We need the rear border of a spacecraft base plate, three a year. It finishes the edge and carries the cable sockets.

Datum: middle of the plate's rear edge, at its underside; x along the edge, z up.
- The plate is 8 mm thick and 356 mm long. Side borders, 10 mm wide and 14 high, flank it; cover their ends too.
- Three sockets sit at x = 0 and ±40. Each has an M10 x 0.75 body 8 mm long, a 13 mm flange outside, and a 6 mm tail reaching 3 mm further in.
- Behind each socket a 10 mm wide channel opens in the plate's top, with its floor at z = 3.
- A clamp half swings to 1.5 mm short of the edge, from z = 9 to 25. Stay behind the edge.

Loads are plugging by hand and launch vibration.

A straight border with cross holes needs no machining of its outside. I saw it from drawn 6061-T6 bar, 10 x 14 mm with 1 mm rounded edges, 376 mm long so that it covers both side borders.

The 10 mm width takes the socket's whole 8 mm body, so only the last 1 mm of the tail enters the channel. The sockets sit at mid-height, z = 7. There the 13 mm flange stays within the 14 mm height, and overhangs the 12 mm flat between the rounded edges by only 0.5 mm above and below. The tail clears the channel's floor by 1 mm. Its top, at z = 10, stands within the clamp half's height, and 0.5 mm is left between them, so the wires must turn down into the channel at once.

Four M4 button screws enter the plate's edge at its mid-thickness, z = 4, through 4.5 mm holes at x = ±54 and ±108. The middle place is left out because a socket is there. At 54 the 7.6 mm head clears the next socket's flange by 4 mm, and it stays 0.2 mm above the mounting face. The holes are drilled in a jig, and polishing breaks the sawn edges. The socket holes, drawn at 10 mm, are drilled 9.25 mm and tapped M10 x 0.75, because the 8 mm body leaves no room for a nut.

CAD program (build123d, mm):

```python
"""Rear rail. The origin lies in the middle of its underside, 5 mm out from the plate's edge; the outer face looks along -y."""

from build123d import *

CLEAR = {2: 2.4, 2.5: 2.9, 3: 3.4, 4: 4.5, 5: 5.5}
BASE_L = 376
RAIL_W = 10
RAIL_H = 14
RAIL_R = 1
PLATE_T = 8
RAIL_SCREWS = [54 * k for k in range(-2, 3)]
FIRING_X = 40
CHANNELS = [(0, 70), (FIRING_X, 63), (-FIRING_X, 63)]  # x of each socket and its channel; the channel's inner end, from the plate's middle, is not used here
ROUND_D = 10
ON_FLOOR = (Align.CENTER, Align.CENTER, Align.MIN)


def drill(holes, d, depth):
    with Locations(*[Plane(at, z_dir=along) for at, along in holes]):
        Cylinder(d / 2, depth, align=ON_FLOOR, mode=Mode.SUBTRACT)


def rail_holes(places):
    return [((x, -RAIL_W / 2, PLATE_T / 2), (0, 1, 0)) for x in places]


RAIL_SOCKETS = [((x, -RAIL_W / 2, RAIL_H / 2), (0, 1, 0)) for x, _ in CHANNELS]  # for the carrier's sockets
length = BASE_L
screws = [x for x in RAIL_SCREWS if x]
socket = True

with BuildPart() as bar:
    with BuildSketch(Plane.YZ):
        with Locations((0, RAIL_H / 2)):
            RectangleRounded(RAIL_W, RAIL_H, RAIL_R)
    extrude(amount=length / 2, both=True)
    drill(rail_holes(screws), CLEAR[4], RAIL_W)
    if socket:
        drill(RAIL_SOCKETS, ROUND_D, RAIL_W)

result = bar.part
```
